A servo motor needs a plate that shows its ratings for as long as it runs, in coolant spray and at a surface temperature near 100 °C. It goes on the side of a finned aluminium housing.

Taking the plate's centre as datum, the housing offers two flat lands along the motor, each from 22.5 to 31 mm above and below the centre. In them are four 1.7 mm holes for 2 mm drive rivets with 3.6 mm heads, 71 mm apart along the motor and 50 mm across. The rivets are 5 mm long. Keep within 90 mm along and 62 mm across. The plate carries no load. Make 2,000 a year.

Paper or film labels would lift in hot coolant, so the plate is aluminium sheet, 5052-H32, laser cut. At 0.5 mm it leaves 4.5 mm of each rivet in the housing.

The outline is 77 x 56 mm, which puts the rivets 3 mm from the edges. Their heads have a radius of 1.8 mm, so they lie wholly on the plate, and 1.9 mm of metal remains outside each hole. The holes are 2.2 mm, a little loose on the 2 mm rivets, because the housing's holes set the position. The plate's long edges end on the lands, so they are supported all along. Corners have a 1 mm radius so that they do not catch a hand or a rag.

A blank plate would show none of the ratings, so four lines are engraved in its outer face: 11 Nm, 3500 rpm, 230 V inverter and 15.7 A, the current at that torque and speed. They are 0.1 mm deep, which leaves 0.4 mm of metal beneath. The type size is 6 mm, so that even the small letters are about 3 mm high. The longest line is some 43 mm wide and stays more than 10 mm clear of the rivet heads.

The model, in build123d:

```python
"""Rating plate."""

from build123d import *

PLATE_L = 77
PLATE_H = 56
PLATE_T = 0.5
PLATE_R = 1
PLATE_EDGE = 3
PLATE_HOLE = 2.2
RIVET_PITCH = (PLATE_L - 2 * PLATE_EDGE, PLATE_H - 2 * PLATE_EDGE)
RATINGS = ("11 Nm", "3500 rpm", "230 V inverter", "15.7 A")
TEXT_SIZE = 6
TEXT_PITCH = 10
TEXT_DEPTH = 0.1

with BuildPart() as plate:
    with BuildSketch():
        RectangleRounded(PLATE_L, PLATE_H, PLATE_R)
        with GridLocations(*RIVET_PITCH, 2, 2):
            Circle(PLATE_HOLE / 2, mode=Mode.SUBTRACT)
    extrude(amount=PLATE_T)
    # ratings, engraved in the outer face
    with BuildSketch(Plane.XY.offset(PLATE_T)):
        for k, line in enumerate(RATINGS):
            with Locations((0, ((len(RATINGS) - 1) / 2 - k) * TEXT_PITCH)):
                Text(line, TEXT_SIZE)
    extrude(amount=-TEXT_DEPTH, mode=Mode.SUBTRACT)

result = plate.part
```
